A jib crane's arm must stay where it is left, though sag and a sloping floor try to swing it. Two sprung plugs rub on its upright spindle; design the plug.

Radii are from the spindle's axis. The track is plain steel at about 30 HRC, 83 mm across, and must outlast the plugs. A 21 mm hole guides the plug from 56 outward. The spring bears on it at 76.5 and on a screw's point at 107. The spring is 20 across with a 10.2 bore, and pushes with 968 N, less 129 N for each millimetre of wear.

Together the two must hold 12 N m, even with 1 mm worn off and friction down to 0.2. The track is swabbed clean before they go in.

Plugs are fitted from outside, down an M24 threaded hole, 21 across its crests, whose mouth is at 132.5, so the fitter can't reach them with his fingers. New cranes take 300 a year.

The plug has to wear instead of the spindle, so I make it of phenolic laminate, far softer than the track. It is turned from rod; the rubbing face and a slot are then milled.

The body is 20.7 mm across in a 21 hole, and 35 long at its centre, from the spring to the track. Its face is hollowed to the track's 41.5 radius, so the whole end bears from the start: 968 / 337 = 2.9 MPa.

Dry, at friction 0.3, two hold 2 × 968 × 0.3 × 0.0415 = 24 N m. Worn by 1 mm, at 0.2, they hold 2 × 839 × 0.2 × 0.0415 = 14, against 12 needed.

A pilot, 9.8 across and 20 long, centres the spring. It ends 10.5 short of the screw, so the force always comes through the spring.

The hollow must lie along the spindle. A slot across the pilot's end, 2 wide and 2 deep, runs the same way, and a screwdriver in it holds the plug true as it goes in.

CAD program (FreeCAD, mm):

```python
"""Elbow brake plug. The origin is where the spring bears, 76.5 from the spindle's axis; z points outward, and x along the spindle."""

import FreeCAD as App
import Part
from FreeCAD import Vector

EDGE_BREAK = 0.5
waist = 83
boss_pad = 72.5
PLUG_D = 20.7
PLUG_IN_BOSS = 4
PILOT_D = 9.8
PILOT_L = 20
PILOT_SLOT = 2  # along the hollow face: a screwdriver holds it upright as the plug goes in
plug_l = boss_pad + PLUG_IN_BOSS - waist / 2

plug = Part.makeCylinder(PLUG_D / 2, plug_l + PLUG_D / 2, Vector(0, 0, -plug_l - PLUG_D / 2))
pilot = Part.makeCylinder(PILOT_D / 2, PILOT_L)
top_edge = [e for e in pilot.Edges if abs(e.CenterOfMass.z - PILOT_L) < 1e-4]
pilot = pilot.makeChamfer(EDGE_BREAK, top_edge)
plug = plug.fuse(pilot).removeSplitter()

slot = Part.makeBox(PLUG_D, PILOT_SLOT, PILOT_SLOT,
                    Vector(-PLUG_D / 2, -PILOT_SLOT / 2, PILOT_L - PILOT_SLOT))
hollow = Part.makeCylinder(waist / 2, 2 * PLUG_D)
hollow.Placement = App.Placement(Vector(-PLUG_D, 0, -plug_l - waist / 2),
                                 App.Rotation(Vector(0, 1, 0), 90))

result = plug.cut(slot).cut(hollow).removeSplitter()
Part.show(result)
```
